One shaft runs across an indoor delivery robot and carries both suspension rockers, which swing on it by −4° to +6°. The two side frames are 5 mm plates with inner faces 382 mm apart and 12 mm reamed holes; the shaft must also hold them at that distance. Each rocker has two dry plastic bushes of 16 mm bore, about 130 and 188 mm from the shaft's middle, and is kept in place by a 16 mm set collar. In a hard stop each rocker brings 350 N, whose line of action lies 112 mm from the middle. Floor water may splash it. The yearly need is 2,000.

The bushes and collars want a smooth 16 mm surface, so I start from ground h9 bar and turn only the ends. Stainless 303 machines easily and needs no plating, which would change the running fit.

Each end is stepped down to 11.97 mm over 4.5 mm. The shoulders stand 382 mm apart and space the frames. The journal is 0.5 mm shorter than the frame's thickness, so a washer and an M6 screw in the end clamp the frame and not the shaft. The total length is 391 mm, and the M6 threads are 12 mm deep.

The frames support the shaft about 193 mm from its middle, so the rocker's load has an 81 mm arm: 350 N × 81 mm = 28 N m. On 16 mm that is 71 MPa, under a third of the steel's yield. Small chamfers lead the ends into the frames and the bushes over the shaft.

The part in OpenSCAD (millimetres):

```openscad
// Pivot shaft. It runs along z from one end face at z = 0; its middle is at z = 195.5.

$fn = 96;

UP_IN = 196;
PLATE_T = 5;
SHAFT_D = 16;
SHAFT_END = [11.97, 4.5];
SHAFT_THREAD = 12;

FRAME_X = UP_IN - PLATE_T;
SHAFT_L = 2 * (FRAME_X + SHAFT_END[1]);

eps = 0.01;

// Radius and depth, from the end face inward.
function shaft_end() =
    let (r = SHAFT_D / 2, d = SHAFT_END[0], length = SHAFT_END[1])
    [[d / 2 - 0.5, 0], [d / 2, 0.5], [d / 2, length], [r - 0.5, length], [r, length + 0.5]];

// Revolves a half section (radius, z) about z.
module turned(profile) {
    rotate_extrude() polygon(profile);
}

module thread_hole() {
    translate([0, 0, -eps]) cylinder(r = 3, h = SHAFT_THREAD + eps);
}

module shaft() {
    end = shaft_end();
    difference() {
        turned(concat(
            [[0, 0]],
            end,
            [for (i = [len(end) - 1 : -1 : 0]) [end[i][0], SHAFT_L - end[i][1]]],
            [[0, SHAFT_L]]
        ));
        thread_hole();
        translate([0, 0, SHAFT_L]) mirror([0, 0, 1]) thread_hole();
    }
}

shaft();
```
